- Stays on a robot arm and lets a gripper be fitted or removed with two screws from one side.
- Datum: arm flange face, Z 0, on the flange axis.
- Arm side: ISO 9409-1-31.5-4-M5, with four M5 threads on a 31.5 mm circle, a 20 mm centring recess and a 5 mm dowel at -Y. The M5 heads are 8.5 mm across and 3.5 mm high.
- Gripper side: a 40 mm recess whose roof is at Z 5.8. A key in it is 11.4 mm wide and runs from Y 8.2 outward, starting at Z 1.7. Its inner corners have 2.1 mm radii, and 1.3 mm radii join it to the recess wall. Four 6 mm bores at X ±15.5, Y ±15.5 break into that wall and leave room for the M5 heads, which reach 20 mm from the axis.
- The gripper's two M4 cone-point screws come from -Y at X ±4.5, Z 3.4.
- An 8 mm passage must stay open on the axis.
- Carries 0.94 kg, under 1 N m at rest; indoors.
- 1,000 a year.

Most faces here are round and concentric, so the piece is turned from 6061 bar, then milled for its slot, holes and recesses.

The disc is 39.97 mm across and 5.8 mm high, filling the gripper's recess. A 19.99 mm spigot, 3 mm long, centres it on the arm. The M5 heads sit on 2.1 mm of metal, which leaves their tops 0.2 mm below the disc's face. Their recesses open to the rim.

An 11.6 mm slot gives the key 0.1 mm a side and fixes the angle. Two 90 degree dimples lie at Z 3.2, 0.2 mm nearer the arm than the cone screws. Tightening therefore draws the gripper toward the arm and seats it on the disc. Using two dimples 9 mm apart also squares the gripper within the key's play.

The model, in CadQuery:

```python
"""Arm adapter. It is bolted to the arm first. The gripper slips over it, and two cone screws from -Y draw the gripper home, square it within the key's play and press the disc against the +Y wall of the recess. Z 0 here lies 0.3 mm above the arm's flange face."""

import math
import cadquery as cq

BORE_D = 8
LEAD_IN = 0.3
POCKET_R = 2.1
KEY_W = 11.4
KEY_Y = 8.2
KEY_END = 17.3
KEY_Z = 1.4
KEY_PLAY = 0.1
MOUNT_PCD, MOUNT_PILOT_D, MOUNT_PILOT_H, MOUNT_PIN_D, MOUNT_HOLE_D = 31.5, 20, 3, 5, 5.5
ADAPTER_D, ADAPTER_Z, MOUNT_RECESS_D, MOUNT_SEAT_Z = 40, (-0.3, 5.5), 9, 1.8
LOCK_X, LOCK_Z, LOCK_DRAW, DIMPLE_Y = 4.5, 3.1, 0.2, -17.8
PRESS = 0.03
BEARING_GRIP = 0.01


def polar(radius, degrees):
    return radius * math.cos(math.radians(degrees)), radius * math.sin(math.radians(degrees))


MOUNT_HOLES = [polar(MOUNT_PCD / 2, 45 + 90 * k) for k in range(4)]
MOUNT_PIN = (0, -MOUNT_PCD / 2)


def turned(*profile):
    """A body of revolution about Z from (radius, Z) corners."""
    return cq.Workplane("XZ").polyline(profile).close().revolve(360, (0, 0), (0, 1))


def key_body(grow, height):
    """The body of the gripper's key, with grow as the play at its sides and inner end."""
    return (
        cq.Workplane("XY")
        .box(KEY_W + 2 * grow, 20, height, centered=(True, False, False))
        .edges("|Z")
        .fillet(POCKET_R + grow)
        .translate((0, KEY_Y - grow, 0))
    )


(z0, z1), r, pilot_r, bore = ADAPTER_Z, (ADAPTER_D - PRESS) / 2, (MOUNT_PILOT_D - BEARING_GRIP) / 2, BORE_D / 2
end = z0 - MOUNT_PILOT_H
adapter = turned(
    (bore, end), (pilot_r - LEAD_IN, end), (pilot_r, end + LEAD_IN), (pilot_r, z0), (r - LEAD_IN, z0),
    (r, z0 + LEAD_IN), (r, z1 - LEAD_IN), (r - LEAD_IN, z1), (bore, z1),
).rotate((0, 0, 0), (0, 0, 1), 90)
adapter = adapter.cut(key_body(KEY_PLAY, z1).translate((0, 0, KEY_Z - 0.3)))

# room for the radii beside the key
adapter = adapter.cut(
    cq.Workplane("XY", origin=(0, KEY_END, KEY_Z - 0.3)).box(ADAPTER_D, 5, z1, centered=(True, False, False))
)

# the recesses for the screw heads are open to the rim
adapter = adapter.cut(
    cq.Workplane("XY", origin=(0, 0, MOUNT_SEAT_Z))
    .polarArray(MOUNT_PCD / 2 + 3, 45, 360, 4)
    .slot2D(6 + MOUNT_RECESS_D, MOUNT_RECESS_D)
    .extrude(z1)
)

for holes, d in ((MOUNT_HOLES, MOUNT_HOLE_D), ([MOUNT_PIN], MOUNT_PIN_D)):
    adapter = adapter.cut(
        cq.Workplane("XY", origin=(0, 0, end)).pushPoints(holes).circle(d / 2).extrude(z1 - end + 1)
    )

dimple = turned((0, 0), (3, 3), (0, 3)).rotate((0, 0, 0), (1, 0, 0), 90)
for side in (1, -1):
    adapter = adapter.cut(dimple.translate((side * LOCK_X, DIMPLE_Y, LOCK_Z - LOCK_DRAW)))

result = adapter
```
